- Purpose: lines the hollow middle of a robot's forearm joint, so that cables never touch the spinning reducer and pulley.
- It turns with the forearm. Measure from the floor of its seat there.
- Seat: Ø42 H7, from 0 to 8, with a Ø30 hole through the floor.
- The reducer begins at 8.5 and ends at 97.5, with a Ø38 bore. A belt pulley follows, up to 117.5. From 21.5 on, both spin at up to 3,000 rpm.
- Five lines pass through in a bundle of Ø25, and twist by ±180° while the joint turns.
- No outside load; the cables rub and lean on it.
- The reducer is greased and closed, and the space round the tube is dry.
- Weight counts, as the joint is far out on the arm.
- 1,200 are needed a year.

Between a Ø25 bundle and a Ø38 spinning bore there are 6.5 mm on each side. I give the tube a Ø30 bore, level with the hole in the seat's floor, and Ø36 outside. The wall is 3 mm, with 1 mm of air to the reducer.

Acetal suits the rubbing. It is slippery against cable jackets, light, and does less harm than steel if it ever touches the spinning bore. It turns cleanly from tube in one piece.

The foot is Ø42 and 8 mm long, with 0.08 mm of press fit. Being wider than the reducer's bore, it is also trapped: should the press fit relax, the reducer's face 0.5 mm away keeps the tube in its seat.

At 122.5 mm the tube ends 5 mm beyond the pulley, so a cable that bends away there does not reach the pulley's edge. Both ends of the bore have 1 mm chamfers.

The model, in CadQuery:

```python
"""A4 guard tube."""

import cadquery as cq

A4_GEAR = dict(out_z=31, pilot=(76, 4), hub_z=54)
TUBE_FIT = 0.08
PULLEY = dict(face=17, rim=1.5)  # HTD 5M
GUARD_TUBE = dict(d=36, bore=30, foot=42, seat=8)  # the foot is shut in by the reducer's pilot
PULLEY_WIDE = PULLEY["face"] + 2 * PULLEY["rim"]


def tube_section(d, bore, length, foot, seat_deep, lead=(0.8, 0.8)):
    """The press fit is on the foot alone; the far end has the lead-in."""
    r, fit, out = bore / 2, (foot + TUBE_FIT) / 2, d / 2
    return [(r, 1), (r + 1, 0), (fit - 0.8, 0), (fit, 0.8), (fit, seat_deep), (out, seat_deep), (out, length - lead[1]), (out - lead[0], length), (r + 1, length), (r, length - 1)]


def guard_length(unit):
    return GUARD_TUBE["seat"] + unit["pilot"][1] + unit["out_z"] + unit["hub_z"] + PULLEY_WIDE + 5.5


sizes = (GUARD_TUBE["d"], GUARD_TUBE["bore"], guard_length(A4_GEAR), GUARD_TUBE["foot"], GUARD_TUBE["seat"])

tube = (
    cq.Workplane("XZ")
    .polyline(tube_section(*sizes))
    .close()
    .revolve(360, (0, 0, 0), (0, 1, 0))
)

result = tube
```
